Design the arm that carries one end of a sweeper's brush roller together with its belt drive. Datum: the arm's pivot; x rearward, z up, in mm.

- Pivot: a plain bush, 14 outside.
- Roller bearing housing at (190, -15): three M6 screws on a 72 circle. Its bearing, 47 outside, lies flush with the housing's open face and is held in by the arm. A hexagonal hub, 32 over its corners, passes through the arm.
- Motor at (-37, 175): 50 pilot, four M6 screws on a 90 circle. It must slide 4 each way along the line to the roller, to tension the belt.
- A 40 square tube at (-60, 92) is welded to the inner face.
- A belt guard takes two M5 screws at (64, 3) and (38, 34).
- Belt pull: up to 393 N, 34 outside the arm's middle, from 25 N m at a 64 radius.
- Grit and spray. 300 a year.

With motor and roller on the same plate, their distance stays as set while the arm swings, and so does the belt's tension. The plate is 8 mm S235, laser-cut to an angled outline round roller, pivot and motor. Once the tube is welded on, it is painted against the spray, with its threads plugged.

The belt runs outside the plate and bends it. The 393 N are the difference between its two runs, but the arm feels their sum: at the usual tension ratio of 8 to 1, 393 N × 9/7 = 505 N, and 505 N × 34 mm = 17 N m. Between pivot and roller, where it is about 92 mm wide, that gives 17.5 MPa. The thickness serves the threads: the housing's M6 and the guard's M5 screws are tapped straight into the plate.

The roller's hole is 42 mm. The hub passes with 5 mm to spare, the bearing's outer ring rests on a shoulder of 2.5 mm, and the housing still has a wide face to seat on.

For the motor there are five slots, one for the pilot and four for the screws. All run 8 mm along the line between the two axes. The pivot's 14 mm hole takes the bush as a press fit. A laser does not cut 8 mm plate true enough for that, so the hole is cut to 13.5 mm and reamed to 14 H7 after painting.

The model, in CadQuery:

```python
"""Drive arm, drawn flat: x to the rear, y up (the brief's z), z = 0 on the inner face. The pivot, the brief's datum, lies at (-590, 150)."""

import math
import cadquery as cq


def sin(a):
    return math.sin(math.radians(a))


def cos(a):
    return math.cos(math.radians(a))


def ring(count, d, start=0):
    return [(d / 2 * cos(start + k * 360 / count), d / 2 * sin(start + k * 360 / count)) for k in range(count)]


def around(centre, spots):
    return [(centre[0] + u, centre[1] + v) for u, v in spots]


THICK = 8
ROLLER_D = 270
ROLLER = (-400, ROLLER_D / 2)
PIVOT = (-590, 150)
BELT_PITCH = 5
SMALL_TEETH = 20
LARGE_TEETH = 80
BELT_SPAN = 296.1
BELT_ANGLE = 140
GUARD_GAP = 7
GUARD_FOOT = (62, 122)
MOTOR = (ROLLER[0] + BELT_SPAN * cos(BELT_ANGLE), ROLLER[1] + BELT_SPAN * sin(BELT_ANGLE))
MOTOR_PCD = 90
BELT_SET = 4
CAP_PCD = 72
CLEAR = {3: 3.4, 4: 4.5, 5: 5.5, 6: 6.6, 8: 9, 10: 11}


def plate(corners, t):
    """A flat plate through corners (u, v, radius)."""
    body = cq.Workplane("XY").polyline([(u, v) for u, v, _ in corners]).close().extrude(t)
    for u, v, r in corners:
        body = body.edges(cq.selectors.NearestToPointSelector((u, v, t / 2))).fillet(r)
    return body


def roller_end():
    """The corners of a plate round the roller's bearing."""
    return [(ROLLER[0] + 46, ROLLER[1] - 50, 42), (ROLLER[0] + 46, ROLLER[1] + 46, 42)]


def make_drive_arm():
    corners = [
        (PIVOT[0] - 22, PIVOT[1] - 26, 20),
        *roller_end(),
        (-550, 205, 40),
        (MOTOR[0] + 48, MOTOR[1] + 46, 15),
        (-682, MOTOR[1] + 46, 15),
        (-682, 186, 15),
    ]
    travel = 2 * BELT_SET
    arm = (
        plate(corners, THICK)
        .faces(">Z")
        .workplane(origin=(0, 0, 0))
        .pushPoints([PIVOT])
        .hole(14)
        .pushPoints([ROLLER])
        .hole(42)
        .pushPoints(around(ROLLER, ring(3, CAP_PCD, 60)))
        .hole(6)
        .pushPoints([MOTOR])
        .slot2D(travel + 50.5, 50.5, BELT_ANGLE)
        .cutThruAll()
        .pushPoints(around(MOTOR, ring(4, MOTOR_PCD, 45)))
        .slot2D(travel + CLEAR[6], CLEAR[6], BELT_ANGLE)
        .cutThruAll()
    )
    guard_holes = cq.Workplane(guard_place()).pushPoints(guard_screws()).circle(5 / 2).extrude(-THICK)
    return arm.cut(guard_holes)


def guard_place():
    """On the drive arm's outer face at the roller's axis; x runs along the belt's lower run toward the motor, y down from it."""
    angle = BELT_ANGLE - BELT_LEAN
    return cq.Plane(origin=(*ROLLER, THICK), xDir=(cos(angle), sin(angle), 0), normal=(0, 0, 1))


def guard_screws():
    return [(u, pitch_radius(LARGE_TEETH) + GUARD_GAP + 13) for u in (GUARD_FOOT[0] + 34, GUARD_FOOT[1] + 14)]


def pitch_radius(count):
    return count * BELT_PITCH / 2 / math.pi


BELT_LEAN = math.degrees(math.asin((pitch_radius(LARGE_TEETH) - pitch_radius(SMALL_TEETH)) / BELT_SPAN))


result = make_drive_arm()
```
